Four sprung posts carry the floating hood of a mower, and on each a socket must let the hood be pulled off by hand for cleaning and pushed back on. Taking the centre of the post's ball as origin, the ball is 8 mm across on a 5 mm neck, and the post tilts up to 12.6° under the hood, which stays level; the socket is glued into a pocket of the hood that is 13.8 mm across at its top, tapers open downward, and runs from 4 below the centre to 6 above, where a step stops it; the hollow above the step is shut. Each carries about 2 N of the hood's 0.85 kg, outdoors, and 80,000 are needed a year.

A snap that is worked by hand many times, in the cold too, wants a soft lip. I press the socket in EPDM, which stands weather, and strip it off the ball of its core.

The seat is moulded 8.04 mm across for the ball to turn freely. So the outside just fills the pocket: at the ball's centre it is 13.91 mm across in a pocket of 13.93. If it were 0.2 mm wider, to sit tight, the squeeze would close the seat to about 7.8 mm, and it would grip the ball. Below the seat, the throat narrows to 6.6 mm and must stretch by 0.7 a side to let the ball through. The mouth then flares to 8.8 mm. It guides the ball in, and gives the neck room: at 12.6° the neck reaches 3.45 mm from the axis there, inside the flare's 4.4.

Outside, the socket is 13.8 mm across and slightly wider at its foot, to follow the tapered pocket. It does not sit tight, and the glue alone must hold it there, as pulling the hood off drags the socket toward the pocket's wide end. The 3 mm hole above the ball cannot by itself let the air out as the ball snaps in: it ends in the shut hollow, which at the front posts holds only about 0.1 cm³, while the ball pushes up 0.2 cm³. So a groove 1.5 mm wide and 1 mm deep runs from the hole down one side of the seat and through the throat, and leads the air out below. In the throat its floor lies 4.3 mm from the axis, beyond the ball's 4, so the ball does not shut it on its way through. The force to pull it off has to be tested.

The part in CadQuery (millimetres):

```python
"""Post socket. Origin: the centre of the ball."""

import cadquery as cq

BALL_D = 8
SOCKET_D, SOCKET_LOW, SOCKET_HIGH = 13.8, 4, 6  # it just fills its pocket, which must not squeeze the seat
GROOVE_WIDE, GROOVE_DEEP = 1.5, 1  # lets the air out below as the ball snaps in

r = SOCKET_D / 2
socket = (
    cq.Workplane("XZ")
    .polyline([
        (BALL_D / 2 + 0.4, -SOCKET_LOW),
        (r + 0.1, -SOCKET_LOW),
        (r, SOCKET_HIGH - 1),
        (r - 0.8, SOCKET_HIGH),
        (1.5, SOCKET_HIGH),
        (1.5, 0),
        (BALL_D / 2 - 0.7, 0),
        (BALL_D / 2 - 0.7, -2.6),
    ])
    .close()
    .revolve(360, (0, 0, 0), (0, 1, 0))
    .cut(cq.Workplane("XY").sphere(BALL_D / 2 + 0.02))
)

# The groove: half a round slab, from the hole down one side of the seat and out through the throat
groove_r = BALL_D / 2 + 0.02 + GROOVE_DEEP
groove = (
    cq.Workplane("XZ")
    .moveTo(0, -groove_r)
    .threePointArc((groove_r, 0), (0, groove_r))
    .close()
    .extrude(GROOVE_WIDE / 2, both=True)
)

result = socket.cut(groove)
```
